- Two per wearable hoist, 80 a year: each carries a small electrical box on a lifting arm.
- Datum: the arm's axis at the clamp's middle. X runs forward along the arm, Z toward the box.
- Arm: steel tube 30 mm in diameter, bare for 21 mm between two foam sleeves of 44 mm, which the box must clear.
- Opposite clamp half: meets this one at Z 0 with a 1 mm gap. Its ears reach down to Z −8, with 4.5 mm holes at Y ±21.
- Box floor: a 4 mm plate with a 9 mm hole on the Z axis and two 3.2 mm holes at Y ±8.
- Cable: 3 mm, arriving from behind along the tube under the sleeve, 17 mm from the axis. It must turn up into the box through the 9 mm hole without touching the metal edge.
- Load: 50 N sideways, 53 mm from the axis.
- Dust, and 0 to 40 °C.

The cable's way makes this shape awkward to machine, and 80 a year don't repay a mould, so it is printed in PA12 powder.

It is half a ring with a 30 mm bore, 20 mm long to fit the bare tube. A block 26 mm wide lifts the box to Z 29, 7 mm above the sleeves.

A 5 mm slot, open to the rear, takes the cable from the tube up to a hollow spigot. The spigot is 8.5 mm outside and rises 5 mm, so it centres the box floor and stands 1 mm proud of the metal edge.

The push gives 50 × 0.053 = 2.7 N m about the tube. At a friction of 0.2, about 450 N of clamping holds that, or 225 N a screw. Self-tapping screws of 4.2 × 19 mm come through the other half and reach Z 11, so bosses raise the ears to Z 12 for full grip. Two 2.3 mm pilot holes, 11 mm deep, take the floor's screws.

CAD program (CadQuery, mm):

```python
"""Clamp saddle."""

import cadquery as cq

CLAMP_GAP = 1
BOOM_D = 30
SLEEVE_D = 44
CLAMP_W = 20
CLAMP_TOP = 29
CLAMP_SCREW = 21
BOX_BASE = 4
CLAMP_EAR = 8
PILOT = 2.3
LARGE_PILOT = 3.4
BOX_HOLES = (3.2, 9)


def clamp_half():
    """Half a clamp round a boom that runs along X."""
    ears = (
        cq.Workplane("XY")
        .box(CLAMP_W, 2 * CLAMP_SCREW + 12, 2 * CLAMP_EAR)
        .edges("|X")
        .fillet(3)
    )
    bore = cq.Workplane("YZ").circle(BOOM_D / 2).extrude(CLAMP_W, both=True)
    below = (
        cq.Workplane("XY")
        .workplane(offset=-SLEEVE_D)
        .box(2 * CLAMP_W, 2 * SLEEVE_D, SLEEVE_D + CLAMP_GAP / 2, centered=(True, True, False))
    )
    return (
        cq.Workplane("YZ")
        .circle(SLEEVE_D / 2)
        .extrude(CLAMP_W / 2, both=True)
        .union(ears)
        .cut(bore)
        .cut(below)
    )


clamp_holes = [(0, -CLAMP_SCREW), (0, CLAMP_SCREW)]
saddle_holes = [(0, -8), (0, 8)]

block = (
    cq.Workplane("XY")
    .workplane(offset=BOOM_D / 2 + 1)
    .box(CLAMP_W, 26, CLAMP_TOP - BOOM_D / 2 - 1, centered=(True, True, False))
)
bosses = (
    cq.Workplane("XY")
    .workplane(offset=CLAMP_EAR - 3)
    .pushPoints(clamp_holes)
    .circle(4.5)
    .extrude(7)
)
# the lead's way
lead_way = (
    cq.Workplane("XY")
    .box(CLAMP_W + 4, 5, CLAMP_TOP, centered=(False, True, False))
    .translate((-CLAMP_W, 0, 0))
)
# pilots the base, and bushes its hole for the lead
sleeve = (
    cq.Workplane("XY")
    .workplane(offset=CLAMP_TOP)
    .circle((BOX_HOLES[1] - 0.5) / 2)
    .circle(5 / 2)
    .extrude(BOX_BASE + 1)
)
saddle_pilots = (
    cq.Workplane("XY")
    .workplane(offset=CLAMP_TOP)
    .pushPoints(saddle_holes)
    .circle(PILOT / 2)
    .extrude(-11)
)
clamp_pilots = (
    cq.Workplane("XY")
    .pushPoints(clamp_holes)
    .circle(LARGE_PILOT / 2)
    .extrude(CLAMP_TOP)
)

result = (
    clamp_half()
    .union(block)
    .union(bosses)
    .cut(lead_way)
    .union(sleeve)
    .cut(saddle_pilots)
    .cut(clamp_pilots)
)
```
